Each side of our lunar rover has a service opening, 170 mm long and 92 high, behind its solar panel. We need something to close it against radiated heat that a technician can take off and put back.

Measured from the opening's middle, along the side and up its slope: the panel stands 3 mm off the side sheet on 16 mm square pads. The nearest pads have their lower edges 50 mm up, and one has its near edge 90.5 mm along. The panel's plug, 8 x 7 mm, passes inward through the opening at (-62.5, 22). There is no load beyond launch vibration. The body must still vent. Four a year.

Only 3 mm lies between side sheet and panel, and the cover has to come off by hand, so a lid with screws is out. A sheet of aluminised PET film, 0.3 mm thick, taped over the opening reflects the heat and weighs about 7 g.

It measures 178 x 98 mm. That laps the sheet by 4 mm at the ends and 3 mm above and below. More lap would hold tape better, but the pads are in the way: as drawn, 1 mm is left to the upper row and 1.5 mm to the pad at the end, so the blanket lies flat and never gets pinched under a pad.

The plug passes through a 9 x 8 mm window, half a millimetre clear all round. The panel can then be unplugged without disturbing the film. The body still vents: its air leaves through the felt under the deck, and about 15 mm² stays open round the plug. The laser cuts outline and window in one go, with rounded corners that are slow to tear.

CAD program (build123d, mm):

```python
"""Hatch blanket. Taped over the side opening, behind the panel.

x runs along the side and y up its slope; the origin lies 104 mm up the slope from the opening's middle.
"""

from build123d import *

FILM_T = 0.3
OPENING, OPENING_Y = (170, 92), -104
PANEL_PLUG, PANEL_SOCKET = (-62.5, -82), (8, 7, 8)


def top(z):
    return Plane.XY.offset(z)


def outline(points, r=0, plane=Plane.XY):
    """A polygon with corners of radius r; a third number gives a corner its own radius."""
    with BuildSketch(plane) as sketch:
        Polygon(*[p[:2] for p in points], align=None)
        for p in points:
            if radius := p[2] if len(p) > 2 else r:
                fillet(sketch.vertices().sort_by_distance((*p[:2], 0))[0], radius)
    return sketch.sketch


def window(x0, x1, y0, y1, r=0, plane=Plane.XY):
    return outline([(x0, y0), (x1, y0), (x1, y1), (x0, y1)], r, plane)


def pocket(sketches, depth):
    for sketch in sketches:
        extrude(sketch, -depth, mode=Mode.SUBTRACT)


def clear_of(size, x=0, y=0, plane=Plane.XY):
    """A window that leaves half a millimetre round a piece of that size."""
    return window(x - size[0] / 2 - 0.5, x + size[0] / 2 + 0.5, y - size[1] / 2 - 0.5, y + size[1] / 2 + 0.5, 1, plane)


with BuildPart() as blanket:
    extrude(window(-OPENING[0] / 2 - 4, OPENING[0] / 2 + 4, OPENING_Y - OPENING[1] / 2 - 3, OPENING_Y + OPENING[1] / 2 + 3, 2), FILM_T)
    pocket([clear_of(PANEL_SOCKET, *PANEL_PLUG, top(FILM_T))], FILM_T)

result = blanket.part
```
